A micro servo needs its base closed, its circuit board carried and its lead held against a tug (x from the output end, y from mid-thickness, z from the base's outer face, mm). The cover meets the case, 20 × 8.5, at z 6.6, where a lip 0.5 high hangs 0.35 inside the outline, left out for 1.6 to each side of every screw and hole, and 0.92 six-sided holes open at (1.25, ±3); 1 mm screws with heads of 1.8 by 0.7 enter from the base at (12.7, −3.15) and (19, 3.15). The board, 6.6 wide, spans x 1 to 12.3 with its underside at z 1.6 and is backed from above; its corners are cut away to 0.85 from the axes of the two six-sided holes and to 1.25 from the first screw's; three 0.8 mm wires run side by side under it from the output end to pads at x 4.75, and a 6 mm motor at x 15.85 ends at z 1.8 and must not back out. We need 200,000 a year, for dry use.

Most of this cover's work is holding things down, so its features are ribs that an injection mould forms in one opening. PA6 fills the 0.7 mm walls and takes the pegs' press fit.

- The lead leaves by a window 2.8 wide and 1.9 high. Behind it a rib from x 1.6 to 2.8 leaves 0.55 mm under the board for the 0.8 mm wires. A tug is taken by the insulation, ahead of the pads. The rib's outer edge is rounded to 0.3 so that it doesn't cut in.
- Four ledges carry the board at z 1.6.
- A rib behind the motor's rim ends at z 1.7, so the motor can back out by only 0.1.
- Tubes guide the two screws. Their recesses are 0.55 deep, which leaves the heads 0.15 proud of the base.
- At the output end two pegs, 1 mm across, press into the case. They locate the cover and hold it down in place of two more screws, though with less force: about 30 N each when new and half of that after creep.

The model, in CadQuery:

```python
"""Bottom cover."""

from math import radians, tan
import cadquery as cq

LENGTH, THICK, CORNER_R = 20, 8.5, 1  # at the lower seam, where the case is largest
LOWER_SEAM = 6.6
DRAFT = 0.5
EDGE_R = 0.3
BASE_EDGE_R = 0.2
WALL = 0.7
FLOOR = 0.7
INSIDE_R = 0.2
LIP = 0.35
LIP_HIGH = 0.5
SEAM_PLAY = 0.05
WINDOW_LONG, WINDOW_WIDE = 1.6, 2.8  # the lead's way out
WINDOW_HIGH, CLAMP_LONG, CLAMP_SQUEEZE = 1.9, 1.2, 0.25  # a rib behind the window pinches the lead's insulation against the board
SMALL_LEAD_IN = 0.2
GAP, BOSS_INSET = 0.15, 0.25  # between pieces that must not touch; bosses run into the wall as far as this from the outside
PEG_INSET = 1.25
PEG_D = 1
PEG_LONG = 2.5
PEG_ROOT = 1.3
PEGS = [(PEG_INSET, side * (THICK / 2 - PEG_INSET)) for side in (-1, 1)]
OUTPUT = (4.6, 0)
MOTOR = (15.85, 0)  # between the two case screws
END_PLAY = 0.1
MOTOR_D, MOTOR_LONG, MOTOR_Z = 6, 10, 11.8
MOTOR_CAP = 0.4
BOARD_Z = 1.6
LEDGE_WIDE, LEDGE_OUT, LEDGE_X = 0.6, 0.6, (3.2, 9)
SCREW_OFFSET = 3.15
SCREWS = [(MOTOR[0] + k * SCREW_OFFSET, k * SCREW_OFFSET) for k in (-1, 1)]
SCREW_SEAT = 0.55
SCREW_RECESS = 2.3
SCREW_CLEAR = 1.1
SCREW_BOSS = 2.1
SCREW_FOOT = 3.2
WIRE_D = 0.8


def level(z):
    return cq.Workplane("XY", origin=(0, 0, z))


def case_outline(z, inset=0.0):
    """The case's section at height z, drawn in by inset all round."""
    return (
        cq.Sketch()
        .rect(LENGTH - 2 * inset, THICK - 2 * inset)
        .vertices()
        .fillet(CORNER_R - inset)
        .moved(cq.Location((LENGTH / 2, 0, z)))
    )


def boss_outline(z, at, d):
    """A boss round a case screw or a peg, run square past the wall or corner beside it."""
    side, end = (1 if at[1] > 0 else -1), (at[0] > MOTOR[0]) - (at[0] < OUTPUT[0])
    way, r = end or 1, d / 2
    outline = level(z).center(*at).moveTo(-way * r, side * d).lineTo(-way * r, 0)
    if end:
        outline = (
            outline.tangentArcPoint((way * r, -side * r))
            .lineTo(way * d, -side * r)
            .lineTo(way * d, side * d)
        )
    else:
        outline = outline.tangentArcPoint((d, 0)).lineTo(r, side * d)
    return outline.close()


def boss(at, d):
    """A drafted boss from the floor to the lower seam, where its diameter is d."""
    foot = boss_outline(FLOOR, at, d + 2 * drafted(LOWER_SEAM)).val()
    top = boss_outline(LOWER_SEAM, at, d).val()
    return cq.Workplane(obj=cq.Solid.makeLoft([foot, top], True))


def drafted(height):
    return height * tan(radians(DRAFT))


cover = (
    cq.Workplane()
    .placeSketch(case_outline(0, drafted(LOWER_SEAM)), case_outline(LOWER_SEAM))
    .loft(ruled=True)
    .faces("<Z")
    .edges()
    .fillet(BASE_EDGE_R)
)
cavity = (
    cq.Workplane()
    .placeSketch(
        case_outline(FLOOR, WALL + drafted(LOWER_SEAM - FLOOR)),
        case_outline(LOWER_SEAM, WALL),
    )
    .loft(ruled=True)
)
floor_edges = cq.selectors.BoxSelector(
    (-1, -THICK, FLOOR - 0.01), (LENGTH + 1, THICK, FLOOR + 0.01), boundingbox=True
)
cover = cover.cut(cavity).edges(floor_edges).fillet(INSIDE_R)
cover = cover.cut(
    cq.Workplane()
    .placeSketch(case_outline(LOWER_SEAM, WALL - LIP - SEAM_PLAY))
    .extrude(-LIP_HIGH - GAP)
)

# screw tubes, the pegs on their corner ribs, and four ledges that carry the board
within = cq.Workplane().placeSketch(case_outline(0, BOSS_INSET)).extrude(LOWER_SEAM)
for at in SCREWS:
    foot = boss_outline(FLOOR, at, SCREW_FOOT).extrude(BOARD_Z - FLOOR)
    cover = cover.union(boss(at, SCREW_BOSS).union(foot).intersect(within))
    cover = cover.cut(boss_outline(0, at, SCREW_RECESS).extrude(SCREW_SEAT))
for at in PEGS:
    peg = (
        level(LOWER_SEAM)
        .center(*at)
        .circle(PEG_D / 2)
        .extrude(PEG_LONG)
        .faces(">Z")
        .edges()
        .chamfer(SMALL_LEAD_IN)
    )
    cover = cover.union(boss(at, PEG_ROOT).intersect(within)).union(peg)
cover = cover.union(
    level(FLOOR)
    .pushPoints([(x, side * (THICK / 2 - WALL - LEDGE_OUT / 2)) for x in LEDGE_X for side in (-1, 1)])
    .rect(LEDGE_WIDE, LEDGE_OUT)
    .extrude(BOARD_Z - FLOOR)
)

# a rib behind the motor's rim keeps it in its seat, and another pinches the lead
x0, x1 = MOTOR[0] + MOTOR_D / 2 - 2 * MOTOR_CAP, LENGTH - LIP
backing = (
    level(FLOOR)
    .center((x0 + x1) / 2, 0)
    .rect(x1 - x0, WALL)
    .workplane(offset=MOTOR_Z - MOTOR_LONG - END_PLAY - FLOOR)
    .rect(x1 - x0, LEDGE_WIDE)
    .loft(ruled=True)
)
clamp_top = BOARD_Z - WIRE_D + CLAMP_SQUEEZE
clamp = (
    level(FLOOR)
    .center(WINDOW_LONG + CLAMP_LONG / 2, 0)
    .rect(CLAMP_LONG, WINDOW_WIDE)
    .extrude(clamp_top - FLOOR)
)
cover = cover.union(backing).union(clamp)
cover = cover.cut(level(0).pushPoints(SCREWS).circle(SCREW_CLEAR / 2).extrude(LOWER_SEAM))
cover = cover.cut(cq.Workplane().box(2 * WINDOW_LONG, WINDOW_WIDE, 2 * WINDOW_HIGH))
clamp_edge = cq.selectors.NearestToPointSelector((WINDOW_LONG, 0, clamp_top))
cover = cover.edges(clamp_edge).fillet(EDGE_R)

result = cover
```
